- Drives the output wheel of a hobby servo, the most heavily loaded mesh in it.
- Datum: the pinion's upper end; distances run down its axis.
- Turns freely on a hardened 2.0 mm pin, at about 200 rpm, greased.
- Thrust faces above and below are 8.65 mm apart, and 0.25 mm of end play is wanted.
- Output wheel: brass, 33 teeth, module 0.5, 20°, no shift, centres 11.0 mm, teeth from 3.1 to 8.5 mm.
- Driven by a steel wheel, 2.4 mm thick, lying from 0.1 to 2.5 mm. Its hole can be cut to suit.
- At stall: 178 N on the teeth, 0.47 N m from the wheel.
- The shop can't grind a bore under 3 mm.
- Yearly need: 50,000.

Ten teeth at module 0.5 nearly fill the 11.0 mm centres, and a shift of +0.45 takes up nearly all the rest. It also thickens the roots, which ten unshifted teeth would have undercut. The root is 4.2 mm, so 1.08 mm of steel remains over the bore.

The output swings through 180°, which is 1.65 turns of the pinion, so these teeth see up to twice the cycles of the wheel's, under the same force. Hence case-hardening steel: hard on the flanks, tough inside. The bore can't be ground afterwards, so it is reamed to 2.03 mm first, with room for what hardening takes.

The driving wheel must not slip. Over the first 2.5 mm the same teeth are turned down to 5.5 mm, and the wheel's hole is broached to fit them. Ten flanks carry the torque, and a light press holds the wheel against the shoulder. The stub stands 0.1 mm out of the wheel, so the pinion takes the thrust. Overall length is 8.4 mm, which leaves the 0.25 mm of play.

The part in CadQuery (millimetres):

```python
"""Third pinion, drawn upside down: its upper end is at z = 0, and z runs down its axis."""

from math import acos, cos, pi, radians, sin, tan
import cadquery as cq

DECK_TOP = 26.4
PRESSURE_ANGLE = 20
module, teeth, shift, backlash = 0.5, 10, 0.45, 0.01
EDGE = 0.15  # chamfer of the turned pieces
WHEEL_GAP = 0.6
HUB = 0.1  # each pinion stands this far out of its wheel, and takes the thrust
FIRST_FACE = 1.0
HAT_FACE = 1.5
THIRD_FACE = 2.4
GEAR_BORE = 2.03
SEAT_FLANGE_T = 0.4
THIRD_PINION_TOP = 39.0
FIRST_PINION_Z = DECK_TOP + SEAT_FLANGE_T
FIRST_WHEEL_Z = FIRST_PINION_Z + HUB
HAT_WHEEL_Z = FIRST_WHEEL_Z + FIRST_FACE + WHEEL_GAP
THIRD_PINION_Z = HAT_WHEEL_Z + HAT_FACE + WHEEL_GAP
THIRD_PINION_L = THIRD_PINION_TOP - THIRD_PINION_Z
stub_d, stub_length = 5.5, THIRD_FACE + HUB

tip_d = module * (teeth + 2 + 2 * shift)
root_d = module * (teeth - 2.5 + 2 * shift)


def flank(root, tip):
    """Radius and half the tooth's angle at the root and at three points of the involute."""
    alpha = radians(PRESSURE_ANGLE)
    base = module * teeth / 2 * cos(alpha)
    on_base = (pi / 2 + 2 * shift * tan(alpha) - backlash / module) / teeth + tan(alpha) - alpha
    radii = [base, base + 0.4 * (tip / 2 - base), tip / 2]
    involute = [(r, on_base - tan(acos(base / r)) + acos(base / r)) for r in radii]
    return [(root / 2, on_base)] + involute


def polar(r, angle):
    return (r * cos(angle), r * sin(angle))


def toothed():
    """The gear's outline, with a tooth on +x; the tips stand a little over size, for the blank to cut them."""
    # The hob rounds the roots, which are drawn sharp
    side, pitch = flank(root_d, tip_d + 0.02), 2 * pi / teeth
    outline = cq.Workplane("XY").moveTo(*polar(side[0][0], side[0][1] - pitch))
    for middle in (k * pitch for k in range(teeth)):
        up = [polar(r, middle - half) for r, half in side]
        down = [polar(r, middle + half) for r, half in side]
        outline = (
            outline.lineTo(*up[0])
            .lineTo(*up[1])
            .threePointArc(up[2], up[3])
            .lineTo(*down[3])
            .threePointArc(down[2], down[1])
            .lineTo(*down[0])
        )
    return outline.close()


def turned(profile):
    """Half section in the xz plane, from (diameter, height) corners."""
    return cq.Workplane("XZ").polyline([(d / 2, z) for d, z in profile]).close()


length = THIRD_PINION_L

result = (
    turned([(GEAR_BORE, 0), (stub_d - 2 * EDGE, 0), (stub_d, EDGE), (stub_d, stub_length), (tip_d, stub_length),
            (tip_d, length), (GEAR_BORE, length)])
    .revolve(360, (0, 0, 0), (0, 1, 0))
    .intersect(toothed().extrude(length))
)
```
